A rover's wheel runs on a sealed ball bearing, 32 mm outside and 7 mm wide, that must be held 33 to 40 mm outside the body's 4 mm wall, in line with a gearmotor behind that wall; 600 of these holders are needed a year. The gearbox has an 18 mm boss, 2.5 mm high, and four M3 threads on a 26 mm circle, and the wall has a 20.2 mm hole round the boss. The bearing brings 131 N across the axis and the wheel's thrust both ways, in mud and rain; the turning rim leaves a room 84 mm across, with a 24 mm boss that reaches in to 42 mm from the wall, and a key must get at the shaft's set screws 7 and 13 mm from it.

I make the holder a cup, turned from 6061-T6 bar so that the boss seat and the bearing bore share one axis. Its 20 mm spigot passes through the wall and fits the gearbox's boss with an 18.04 mm bore. It is 3.7 mm long, 0.3 mm less than the wall, so the screws clamp the wall and not the spigot.

Outside it measures 36 mm, which leaves a 2 mm wall round the bearing. 131 N at 29.5 mm from the inner key hole, the weakest section, stresses that tube by about 3 MPa. Two 33 mm grooves take circlips on either side of the bearing for the thrust.

The 4 mm base has four 3.4 mm holes. It bears on the wall with a 31 mm land, and a 0.4 mm step round it leaves room for a flat gasket. Two 5 mm cross holes let the key in, and water out.

CAD program (build123d, mm):

```python
"""Bearing carrier."""

import math
from build123d import *

UP = (Align.CENTER, Align.CENTER, Align.MIN)
RUBBER_GAP = 0.4
M3_CLEAR = 3.4
PILOT_D = 18
MOTOR_PCD = 26
MOTOR_HOLES = [(MOTOR_PCD / 2 * math.cos(math.radians(a)), MOTOR_PCD / 2 * math.sin(math.radians(a))) for a in (45, 135, 225, 315)]
WHEEL_BEARING_D = 32
WHEEL_BEARING_W = 7
WHEEL_BEARING_Z = 33
CARRIER_OD, CARRIER_L, CARRIER_BASE, CARRIER_LEAD, CARRIER_EDGE = 36, 43.5, 4, 0.6, 0.3
SPIGOT_D, SPIGOT_L, PILOT_SEAT = 20, 3.7, PILOT_D + 0.04  # the spigot passes through the wall and centres the cup on the gearbox's boss
CARRIER_LAND_D = 31
CLIP_T = 1.2
CLIP_GROOVE_D = 33
CLIP_GROOVE_W = 1.3
CLIP_PLAY = 0.05
CLIP_SEATS = (WHEEL_BEARING_Z - CLIP_PLAY - CLIP_T, WHEEL_BEARING_Z + WHEEL_BEARING_W + CLIP_PLAY)
CLIP_GROOVES = (CLIP_SEATS[0], CLIP_SEATS[1] + CLIP_T - CLIP_GROOVE_W)
KEY_HOLE = 5  # lets the key in to the set screws, and water out
HUB_OUT = 2  # from the wall to the hub's inner end
SET_SCREWS = (5, 11)
CARRIER_FOOT = [(SPIGOT_D / 2 - CARRIER_EDGE, -SPIGOT_L), (SPIGOT_D / 2, CARRIER_EDGE - SPIGOT_L), (SPIGOT_D / 2, 0), (CARRIER_LAND_D / 2, 0), (CARRIER_LAND_D / 2, RUBBER_GAP), (CARRIER_OD / 2, RUBBER_GAP)]
CARRIER_BORE = [(PILOT_SEAT / 2 + CARRIER_EDGE, -SPIGOT_L), (PILOT_SEAT / 2, CARRIER_EDGE - SPIGOT_L), (PILOT_SEAT / 2, CARRIER_BASE), (WHEEL_BEARING_D / 2, CARRIER_BASE),
                (WHEEL_BEARING_D / 2, CARRIER_L - CARRIER_LEAD), (WHEEL_BEARING_D / 2 + CARRIER_LEAD, CARRIER_L)]
KEY_HOLES = [HUB_OUT + z for z in SET_SCREWS]

with BuildPart() as cup:
    with BuildSketch(Plane.XZ):
        Polygon(*CARRIER_FOOT, (CARRIER_OD / 2, CARRIER_L - CARRIER_EDGE), (CARRIER_OD / 2 - CARRIER_EDGE, CARRIER_L), *reversed(CARRIER_BORE), align=None)
    revolve(axis=Axis.Z)
    with Locations(*[(0, 0, z) for z in CLIP_GROOVES]):
        Cylinder(CLIP_GROOVE_D / 2, CLIP_GROOVE_W, align=UP, mode=Mode.SUBTRACT)
    with Locations(*MOTOR_HOLES):
        Cylinder(M3_CLEAR / 2, CARRIER_BASE, align=UP, mode=Mode.SUBTRACT)
    with BuildSketch(Plane.YZ):
        with Locations(*[(0, z) for z in KEY_HOLES]):
            Circle(KEY_HOLE / 2)
    extrude(amount=CARRIER_OD, both=True, mode=Mode.SUBTRACT)

result = cup.part
```
